One thumb sets a pipe wrench by turning this nut, which draws the moving jaw in or out and then holds it against 10 kN. The jaw's flat shank runs through the nut's centre. It is 11 mm thick and threaded on its two narrow edges only: right-hand trapezoidal, 21 mm outside, 4.5 mm pitch, 1.8 mm deep, 30° between flanks, with 1 mm radii in the roots. The nut sits in a gap 16.2 mm wide along the shank, whose floor is 16.2 mm from the axis, between cheeks 21 mm apart over their outsides. It bears on the gap's jaw-side face, round an opening of 22 by 12 mm. The setting has to stay put without a lock, with oily, gritty hands and threads. We need 50,000 a year.

Round, threaded and wanted by the thousand, this is a job for a bar automatic: C45, turned, knurled, threaded and parted off, then hardened to about 34 HRC and blackened.

At 29 mm across, the nut stands 4 mm proud of each cheek, so the thumb reaches it, and clears the gap's floor by 1.7 mm. At 15 mm wide it has 1.2 mm of room in the gap and about three turns of thread. The shank touches only some 35% of each turn, about 24 mm², so 10 kN gives 140 MPa.

The bore is 18.8 mm, wider than the shank's 17.4 mm root diameter, so that the nut's crests stay clear of the rounded roots. The flanks still overlap by 1.1 mm. With a lead angle of 4.1° the thread holds itself.

Two bands of diamond knurl give an oily thumb its grip, with a round groove between them.

The part in CadQuery (millimetres):

```python
"""Nut."""

from math import pi, radians, tan
import cadquery as cq

THREAD_D = 21
PITCH = 4.5
THREAD_DEPTH = 1.8
THREAD_ANGLE = 30
THREAD_TIP = 1.8
NUT_D, NUT_W, NUT_CHAMFER, GROOVE_R, GROOVE_DEPTH = 29, 15, 0.8, 1.5, 0.7
KNURL_POINTS, KNURL_ROWS, KNURL_START, KNURL_STEP, KNURL_DEPTH = 52, 4, 2.5, 1, 0.3
THREAD_PLAY, ROOT_PLAY = 0.2, 0.7  # the nut's crests stay clear of the shank's round roots
NUT_BORE = THREAD_D - 2 * (THREAD_DEPTH - ROOT_PLAY)


def thread_groove(root, crest, start, turns):
    """Turns of a right-hand trapezoidal groove about z, from its root radius to past the crest."""
    past = crest + (crest - root) / 4
    wide = THREAD_TIP / 2 + abs(past - root) * tan(radians(THREAD_ANGLE / 2))
    turn = (
        cq.Workplane("XZ")
        .polyline([(root, -THREAD_TIP / 2), (past, -wide), (past, wide), (root, THREAD_TIP / 2)])
        .close()
        .sweep(cq.Wire.makeHelix(PITCH, PITCH, root), isFrenet=True)
    )
    return [turn.translate((0, 0, start + k * PITCH)) for k in range(turns)]


def pyramid(base, apex):
    """A solid from the base's corners to the apex."""
    sides = [[a, b, apex] for a, b in zip(base, base[1:] + base[:1])]
    faces = [cq.Face.makeFromWires(cq.Wire.makePolygon(corners, close=True)) for corners in [base] + sides]
    return cq.Solid.makeSolid(cq.Shell.makeShell(faces))


groove = thread_groove(THREAD_D / 2 + THREAD_PLAY, NUT_BORE / 2, -2.5 * PITCH, 5)

# one point of the diamond knurl
across, along = 0.48 * pi * NUT_D / KNURL_POINTS, 0.96 * KNURL_STEP
foot = NUT_D / 2 - 1.2 * KNURL_DEPTH
point = pyramid(
    [(foot, across, 0), (foot, 0, along), (foot, -across, 0), (foot, 0, -along)],
    (NUT_D / 2, 0, 0),
)

nut = (
    cq.Workplane("XY")
    .circle(NUT_D / 2)
    .circle(NUT_BORE / 2)
    .extrude(NUT_W / 2, both=True)
    .edges("%CIRCLE")
    .chamfer(NUT_CHAMFER)
)
nut = nut.cut(
    cq.Workplane("XZ")
    .moveTo(NUT_D / 2 + GROOVE_R - GROOVE_DEPTH, 0)
    .circle(GROOVE_R)
    .revolve(360, (0, 0, 0), (0, 1, 0))
)
for turn in groove:
    nut = nut.cut(turn)
nut = nut.cut(
    cq.Workplane("XZ")
    .pushPoints([(NUT_D / 2, side * (KNURL_START + (KNURL_ROWS - 1) * KNURL_STEP / 2)) for side in (1, -1)])
    .rect(2 * KNURL_DEPTH, (KNURL_ROWS + 1) * KNURL_STEP)
    .revolve(360, (0, 0, 0), (0, 1, 0))
)
knurl = [
    point.moved(
        cq.Location((0, 0, side * (KNURL_START + k * KNURL_STEP)), (0, 0, 1), (k + 2 * i) * 180 / KNURL_POINTS)
    )
    for k in range(KNURL_ROWS)
    for side in (1, -1)
    for i in range(KNURL_POINTS)
]

result = nut.union(cq.Workplane("XY").newObject(knurl))
```
